Four tall film capacitors stand on the main board of an inverter and must stay upright while they are soldered. Afterwards they must not shake on their leads in transport.

Datum: the board's top face, midway between the four.

- Capacitors: 57.5 × 45 × 55 high, 160 g each, centred at (±36.5, ±27.5). Resin will be run round them at the end, into whatever holds them.
- Two M4 threads lie under the board at (0, ±27.5), reached through its holes from above. M4 × 10 screws; the board is 2 thick.
- Two thin signal leads cross overhead and want tying down at x = 44 and x = 56, y = 0.
- Keep within x -73 to 70 and below y = 57; a switch and an earthed deck stand beyond.

The part goes on from above, over the standing capacitors. Air around it reaches 75 °C. One per inverter, 60,000 a year.

Leads shake loose when a tall case sways, so I hold the capacitors near their heads: a grid 3 thick, its top 51 above the board and 4 below the cases' tops. It is moulded in PBT-GF30, which insulates and stays stiff at 75 °C.

The openings are 58.5 × 46, with 0.5 of play all round for the resin to fill. They widen downward by 5°, as a lead-in when the grid comes down over four cases at once.

The 15.5 mm gap between the two columns of cases has room for two hollow legs, 11.6 across at the foot. The screws drop down inside them and clamp a 1.5 mm floor and the board together, with 6.5 mm of thread below.

With a 2.5 rim the grid is 136.5 × 106, inside the space allowed. Two small bridges on its middle bar take the cable ties. Their windows run on through the plate, so the mould needs no slide.

CAD program (CadQuery, mm):

```python
"""Capacitor holder. A grid round the heads of the link capacitors: it stands them upright for soldering, and beads of resin then fix them in it against shaking.
Two bridges hold the two signal leads over them.
The origin is the whole inverter's: the brief's datum lies here at (-20, -135, -71), with z up from the board."""

import math

import cadquery as cq

DRAFT = 1
BOSS_DRAFT = 2
SMALL_BLEND = 0.6
M4_CLEAR = 4.5
BOARD_THICK = 2
CASE_CORNER = 1
POWER_Z = -73
POWER_TOP = POWER_Z + BOARD_THICK
LINK_CASE, LINK_X, LINK_Y, LINK_PITCH = (57.5, 45, 55), -20, -135, (73, 55)  # four film capacitors, two by two
HOLDER_LEGS = [(LINK_X, LINK_Y + t * LINK_PITCH[1] / 2) for t in (1, -1)]
LINKS = [(x + s * LINK_PITCH[0] / 2, y) for x, y in HOLDER_LEGS for s in (-1, 1)]
HOLDER_TIES = [(x, LINK_Y) for x in (24, 36)]
HOLDER_Z, HOLDER_THICK, HOLDER_RIM, HOLDER_PLAY, HOLDER_LEAD_IN, LEG_BORE, LEG_WALL = -20, 3, 2.5, 0.5, 5, 8.6, 1.5
TIE_BRIDGE = (4, 8, 8)
TIE_WINDOW = 4


def lofted(rows, at=(0, 0)):
    """A body through rounded rectangles: z, width, height, corner radius."""
    sections = [
        cq.Sketch().rect(wide, high).vertices().fillet(corner).moved(cq.Location(cq.Vector(*at, z)))
        for z, wide, high, corner in rows
    ]
    return cq.Workplane("XY").placeSketch(*sections).loft(ruled=True)


def drafted_plate(wide, high, corner, draft, at):
    """A rounded plate as thick as the holder, with its size at the top; it narrows downwards by the draft."""
    inset = HOLDER_THICK * math.tan(math.radians(draft))
    return lofted(
        [
            (HOLDER_Z - HOLDER_THICK, wide - 2 * inset, high - 2 * inset, corner - inset),
            (HOLDER_Z, wide, high, corner),
        ],
        at,
    )


def bosses(places, root, tip, across, draft=BOSS_DRAFT):
    """Drafted round bosses or core pins, with their diameter at the tip."""
    height = root - tip
    pin = cq.Solid.makeCone(across / 2, across / 2 + height * math.tan(math.radians(draft)), height)
    return (
        cq.Workplane("XY", origin=(0, 0, tip))
        .pushPoints(places)
        .eachpoint(lambda loc: pin.moved(loc), combine=True)
    )


rim, (wide, long, high) = HOLDER_PLAY + HOLDER_RIM, TIE_BRIDGE
holder = drafted_plate(
    *[pitch + case + 2 * rim for pitch, case in zip(LINK_PITCH, LINK_CASE)],
    CASE_CORNER + rim,
    DRAFT,
    (LINK_X, LINK_Y),
)

# The capacitors' ways through the plate, with their lead-in
for at in LINKS:
    holder = holder.cut(
        drafted_plate(
            LINK_CASE[0] + 2 * HOLDER_PLAY,
            LINK_CASE[1] + 2 * HOLDER_PLAY,
            CASE_CORNER + HOLDER_PLAY,
            -HOLDER_LEAD_IN,
            at,
        )
    )

# The legs, blended into the underside of the plate
holder = holder.union(bosses(HOLDER_LEGS, HOLDER_Z, POWER_TOP, LEG_BORE + 2 * LEG_WALL, DRAFT / 2))
reach = LEG_BORE / 2
holder = holder.edges(
    cq.selectors.BoxSelector(
        (LINK_X - reach, LINK_Y - LINK_PITCH[1] / 2 - reach, HOLDER_Z - HOLDER_THICK - 0.5),
        (LINK_X + reach, LINK_Y + LINK_PITCH[1] / 2 + reach, HOLDER_Z - HOLDER_THICK + 0.5),
    )
).fillet(SMALL_BLEND)

# The bridges
for at in HOLDER_TIES:
    holder = holder.union(
        lofted([(HOLDER_Z, wide + 0.3, long + 0.3, 0.75), (HOLDER_Z + high, wide, long, 0.6)], at)
    )

# The legs' hollows, down which the board's screws go
seat = POWER_TOP + LEG_WALL
holder = holder.cut(bosses(HOLDER_LEGS, HOLDER_Z, seat, LEG_BORE, DRAFT / 2))
holder = holder.cut(bosses(HOLDER_LEGS, seat, seat - LEG_WALL, M4_CLEAR))

# The ways for the cable ties; each goes on through the plate, so that the mould needs no slide
for at in HOLDER_TIES:
    holder = holder.cut(
        lofted(
            [
                (HOLDER_Z - HOLDER_THICK, wide + 2, TIE_WINDOW + 1.2, 0.9),
                (HOLDER_Z + high - 2, wide + 0.8, TIE_WINDOW, 0.3),
            ],
            at,
        )
    )

result = holder
```
